- Three of these join the pressed steel parts of a cable tie tool: as main pivot, as cutter lever pivot and as drive pin. That makes 150,000 a year.
- Datum: outer face of the wall under the head. The far wall's outer face is 20.7 mm away. Both walls are 1.8 mm thick.
- Holes: 5 mm in the near wall, 4 mm in the far wall, less 0.06 mm of paint all round. Whatever turns between the walls has a 5 mm hole.
- Worst load: 1,200 N at the lever pivot, shared by two sides. On each side the outer and inner walls are 2.1 mm apart, centre to centre.
- The joint must turn freely after it is set, and is never taken apart.
- Damp sites; the ends are in view.

A plain rivet would draw the walls together as it is closed and lock the joint. This one has a shoulder: the 4.7 mm shank stops on the far wall's inner face, and only the 3.7 mm tail passes through. The tail is hollow, so it rolls over at low force into a ring 5.9 mm across and 0.7 mm high.

Under the 8 mm head, a 4.8 mm collar fills the near hole. After 0.12 mm of paint and 0.016 mm of zinc on the diameters, about 0.06 mm of play is left, so the rivet sits square.

At the lever pivot, 600 N × 2.1 mm on a 4.7 mm shank gives about 125 MPa. Soft C10C cold-heading steel carries that and still rolls without splitting. Cold heading suits the quantity, and zinc plating the damp.

The part in FreeCAD (millimetres):

```python
"""Long rivet."""

import math

import FreeCAD as App
import Part
from FreeCAD import Vector

SHEET = 1.8
HANDLE_W = 16.5
SIDE_PLAY = 0.3  # between nested walls, with room for the coat
LEVER_W = HANDLE_W + 2 * (SIDE_PLAY + SHEET)
PIN_HOLE, PIN_TAIL = 5, 4
PIN_PLAY = 0.3  # off shank and tail, with room for both coats
COLLAR_PLAY = 0.2  # the collar under the head is a close slip fit once both are coated
HEAD_D, HEAD_H, HEAD_R = 8, 1.4, 0.5
HOLLOW, CLINCH, CLINCH_H = 0.65, 1.6, 0.7  # the tail's hollow and the ring that it is rolled into, in tail diameters, and the ring's height
COLLAR_R, SHANK_R, STUB_R = (PIN_HOLE - COLLAR_PLAY) / 2, (PIN_HOLE - PIN_PLAY) / 2, (PIN_TAIL - PIN_PLAY) / 2

width = LEVER_W

end = -width - CLINCH_H
ring_r = 0.8 * CLINCH_H


def lines(*points):
    """Edges through points given as (radius, height)."""
    return Part.makePolygon([Vector(r, 0, z) for r, z in points]).Edges


def quarter(r, z, radius, side):
    """Quarter arc about (r, z), from the horizontal to the vertical; side holds the signs of its quadrant."""
    dr, dz = radius * side[0], radius * side[1]
    k = math.sqrt(0.5)
    return Part.Arc(
        Vector(r + dr, 0, z), Vector(r + k * dr, 0, z + k * dz), Vector(r, 0, z + dz)
    ).toShape()


profile = (
    # head
    lines((0, HEAD_H), (HEAD_D / 2 - HEAD_R, HEAD_H))
    + [quarter(HEAD_D / 2 - HEAD_R, HEAD_H - HEAD_R, HEAD_R, (1, 1))]
    + lines(
        (HEAD_D / 2, HEAD_H - HEAD_R),
        (HEAD_D / 2, 0),
        # from under the head to the shoulder
        (COLLAR_R, 0),
        (COLLAR_R, -SHEET),
        (SHANK_R, -SHEET - PIN_PLAY),
        (SHANK_R, SHEET - width),
        (STUB_R, SHEET - width),
        # clinched ring
        (STUB_R, -width),
        (CLINCH * STUB_R, -width),
        (CLINCH * STUB_R, end + ring_r),
    )
    + [quarter(CLINCH * STUB_R - ring_r, end + ring_r, ring_r, (1, -1))]
    + lines((CLINCH * STUB_R - ring_r, end), (HOLLOW * STUB_R + ring_r, end))
    + [quarter(HOLLOW * STUB_R + ring_r, end + ring_r, ring_r, (-1, -1))]
    + lines(
        (HOLLOW * STUB_R, end + ring_r),
        # The floor of the hollow in the tail, level with the wall's outer face.
        (HOLLOW * STUB_R, -width),
        (0, HOLLOW * STUB_R / 2 - width),
        (0, HEAD_H),
    )
)

pin = Part.Face(Part.Wire(profile)).revolve(Vector(0, 0, 0), Vector(0, 0, 1), 360)

result = pin
Part.show(result)
```
